Design the rear link of a robot's parallelogram: it joins a crank below to the forearm's lever above, with pivots 1,050 mm apart and parallel.

**Lower pivot.** The crank has a fork with 80 mm between its cheeks. The link runs there on two taper roller bearings, 50 × 80 × 20 mm with cups 15.5 mm wide, their cone backs 74 mm apart. They need regreasing. The crank, too, swings 65° to either side of square to the link. It runs on past the pivot, so the fork's slot has two ends, each 78 mm from the pivot; from 4 mm below the pivot upward they slope back at 24° to the crank.

**Upper pivot.** The lever ends in an eye 66 mm wide and 136 mm in diameter, with bearing cones 74 mm apart. A pin goes through it with 60 mm seats on both sides. The pin's flange bears 75 mm from the mid-plane and takes four M6 screws on an 82 mm circle.

The lever leaves at right angles to the link and swings 65° to either side of that. At 140 mm from the pivot it is 62 mm wide, with its underside 56 mm from its axis; at 280 mm these are 84 and 64 mm. Peak force is 70 kN, push or pull. Volume: 60 a year.

The link needs an eye at one end, a fork at the other and a strut between. Sand casting in ductile iron makes that in one piece, with only one core, in the fork. The shank is solid, so it needs none.

The smallest sections, in the shank and at the fork's legs, are about 3,500 mm². At 70 kN that is 20 MPa.

The lower eye is 66 mm wide, bored 16 mm deep from each side for the cups with 0.08 mm of interference. A drilled way with an M6 thread brings grease from below.

The fork is 80 mm wide inside and 150 mm outside, with 60 mm bores and four M6 threads on the flange's side. When the lever has swung 65° it lies only 25° from the link. The fork's floor is therefore a ridge whose flanks slope at that same 25°, and the lever swings down beside it.

Bearing seats and fork bores are machined after casting.

CAD program (build123d, mm):

```python
"""Link."""

import functools
import math
from collections import namedtuple
from build123d import *

FRONT, LEFT, UP = Vector(1, 0, 0), Vector(0, 1, 0), Vector(0, 0, 1)
RIGHT = -LEFT
SIDES = (-1, 1)
CUT = Mode.SUBTRACT
Holes = namedtuple("Holes", "kind d depth way points through", defaults=(False,))
Bore = namedtuple("Bore", "at way steps recess", defaults=(None,))


def ring(radius, count, level=0, axis="z", first=0, centre=(0, 0)):
    """Points on a bolt circle about an axis."""
    turns = [math.radians(first + 360 * k / count) for k in range(count)]
    flat = [(centre[0] + radius * math.cos(a), centre[1] + radius * math.sin(a)) for a in turns]
    return [{"x": (level, u, v), "y": (u, level, v), "z": (u, v, level)}[axis] for u, v in flat]


def pair(half, middle=0):
    return [middle - half, middle + half]


PITCH = {3: 0.5, 4: 0.7, 5: 0.8, 6: 1, 8: 1.25, 10: 1.5, 12: 1.75, 16: 2, 20: 2.5, 24: 3}
HEAVY = 0.08
DRAFT = 2
LEAD_IN = 0.8
LEAN = math.tan(math.radians(DRAFT))


def grease_way(thread, way, length, *points):
    """A short thread for a nipple or plug, and the drilled way behind it."""
    return [Holes("tap", thread, round(1.4 * thread), way, list(points)), Holes("drill", thread - PITCH[thread], length, way, list(points), True)]


LOWER_ARM = 1050
FORK_IN = 40
FORK_OUT = 75
EYE_HALF = 33
EYE_R = 68
PIN_D = 60
PIN_SCREW_R = 41
LINK_ROWS = [(30, -28, 28, -34, 34, 10), (200, -31, 31, -30, 30, 12), (330, -36, 36, -34, 34, 14), (560, -38, 38, -38, 38, 14), (760, -42, 42, -36, 36, 14), (880, -66, 66, -36, 36, 14), (1040, -69, 69, -52, 52, 14)]
LINK_BORES = [*[Bore((0, s * EYE_HALF, 0), RIGHT * s, [(80 - HEAVY, 16), (72, EYE_HALF)]) for s in SIDES], *[Bore((0, s * FORK_OUT, LOWER_ARM), RIGHT * s, [(PIN_D, FORK_OUT - FORK_IN)]) for s in SIDES]]
LINK_HOLES = [Holes("tap", 6, 12, LEFT, ring(PIN_SCREW_R, 4, -FORK_OUT, "y", 45, (0, LOWER_ARM))), *grease_way(6, UP, EYE_R - 35, (0, 0, -EYE_R))]


def aim(at=(0, 0, 0), way=UP, across=None):
    """A place whose z points the given way."""
    return Plane(at, across or (LEFT if abs(way.X) > 0.9 else FRONT), way).location


def square_to(axis, at):
    """The sketch plane square to an axis: (y, z) on x, (x, z) on y, (x, y) on z."""
    return {"x": Plane.YZ.offset(at), "y": Plane.XZ.offset(-at), "z": Plane.XY.offset(at)}[axis]


def outline(corners):
    """A face from its corners (u, v) or (u, v, radius)."""
    points, arcs = [Vector(*p[:2]) for p in corners], []
    for a, b, c, corner in zip(points[-1:] + points, points, points[1:] + points[:1], corners):
        r = corner[2] if len(corner) > 2 else 0
        back, on = (a - b).normalized(), (c - b).normalized()
        half = math.radians(back.get_angle(on)) / 2
        arcs.append([b + back * (r / math.tan(half)), b + (back + on).normalized() * (r / math.sin(half) - r), b + on * (r / math.tan(half))] if r else [b])
    edges = []
    for arc, following in zip(arcs, arcs[1:] + arcs[:1]):
        edges += [Edge.make_three_point_arc(*arc)] if len(arc) > 1 else []
        edges += [Edge.make_line(arc[-1], following[0])] if (arc[-1] - following[0]).length > 1e-6 else []
    return Face(Wire(edges))


def pad(sketch, axis, start, end, mode=Mode.ADD, taper=0):
    """Extrudes a face, or a list of corners, along an axis."""
    face = square_to(axis, start) * (sketch if isinstance(sketch, Face) else outline(sketch))
    way = {"x": FRONT, "y": LEFT, "z": UP}[axis] * math.copysign(1, end - start)
    extrude(face if face.normal_at().dot(way) > 0 else -face, abs(end - start), taper=taper, mode=mode)


def turn(section, place=Location(), mode=Mode.ADD):
    """Revolves a half section (radius, z) about the z of a place."""
    revolve(place * (Plane.XZ * outline(section)), Axis.Z.located(place), mode=mode)


def drilled_depth(holes):
    """Depth of the full drill diameter: a blind thread has chip room under it."""
    return holes.depth + (0 if holes.through or holes.kind != "tap" else 3 * PITCH[holes.d])


def drill_size(holes):
    return {"tap": round(holes.d - PITCH.get(holes.d, 0) + 0.01, 1), "ream": holes.d - 0.3}.get(holes.kind, holes.d)


def drill(table):
    """Cuts a table of holes."""
    tools = []
    for holes in table:
        r, core, bottom = holes.d / 2, drill_size(holes) / 2, drilled_depth(holes)
        section = [(0, 0), (r, 0), (r, holes.depth)]
        if holes.through or holes.kind == "seat":
            section += [(0, holes.depth)]
        else:
            section += [(core, holes.depth)] * (core < r) + [(core, bottom)] * (bottom > holes.depth) + [(0, bottom + core / math.tan(math.radians(59)))]
        tool = Solid.revolve(Plane.XZ * outline(section), 360, Axis.Z)
        tools += [aim(p, holes.way) * tool for p in holes.points]
    add(tools, mode=CUT)


def bore(table):
    """Cuts a table of stepped bores, each with a lead-in at its mouth."""
    tools = []
    for at, way, steps, recess in table:
        sunk = recess[1] if recess else 0
        r, starts = steps[0][0] / 2, [sunk + LEAD_IN] + [depth for _, depth in steps]
        rim = [(recess[0] / 2, z) for z in (0, sunk)] if recess else []
        walls = [(d / 2, z) for k, (d, _) in enumerate(steps) for z in starts[k:k + 2]]
        tools.append(aim(at, way) * Solid.revolve(Plane.XZ * outline([(0, 0), *rim, (r + LEAD_IN, sunk), *walls, (0, starts[-1])]), 360, Axis.Z))
    add(tools, mode=CUT)


def sculpt(rows, axes, mode=Mode.ADD, count=16):
    """Lofts a casting through its rows. axes names the length, the width in the parting, and the pull; the flanks lean in by the draft."""
    rates = [[(v - u) / (b[0] - a[0]) for u, v in zip(a, b)] for a, b in zip(rows, rows[1:])]
    slopes = [rates[0], *([2 * p * q / (p + q) if p * q > 0 else 0 for p, q in zip(a, b)] for a, b in zip(rates, rates[1:])), rates[-1]]
    sections = []
    for i in range(count):
        s = rows[0][0] + (rows[-1][0] - rows[0][0]) * i / (count - 1)
        k = max(j for j in range(len(rates)) if rows[j][0] <= s)
        h = rows[k + 1][0] - rows[k][0]
        t = (s - rows[k][0]) / h
        _, a0, a1, b0, b1, r = [(1 + 2 * t) * (1 - t) ** 2 * a + t * (1 - t) ** 2 * h * p + t * t * (3 - 2 * t) * b + t * t * (t - 1) * h * q
                                for a, b, p, q in zip(rows[k], rows[k + 1], slopes[k], slopes[k + 1])]
        corners = [(a1, 0, 0), (a1 - LEAN * b1, b1, r), (a0 + LEAN * b1, b1, r), (a0, 0, 0), (a0 - LEAN * b0, b0, r), (a1 + LEAN * b0, b0, r)]
        sections.append(square_to(axes[0], s) * outline(corners if axes[1] < axes[2] else [(b, a, r) for a, b, r in corners]))
    loft(sections, mode=mode)


def eye(at, half):
    """A round boss along y with a rounded rim."""
    turn([(0, -half), (EYE_R, -half, 4), (EYE_R, half, 4), (0, half)], aim(at, LEFT))


@functools.cache
def link_skin():
    with BuildPart() as skin:
        sculpt(LINK_ROWS, "zyx", count=30)
        eye((0, 0, 0), EYE_HALF)
        eye((0, 0, LOWER_ARM), FORK_OUT)
    return skin.part


@functools.cache
def link_room():
    with BuildPart() as room:
        pad([(x, z + LOWER_ARM, r) for x, z, r in [(0, -158, 12), (90, -353, 0), (90, 100, 0), (-90, 100, 0), (-90, -353, 0)]], "y", *pair(FORK_IN))
    return room.part


with BuildPart() as link:
    add(link_skin())
    add(link_room(), mode=CUT)
    bore(LINK_BORES)
    drill(LINK_HOLES)

result = link.part
```
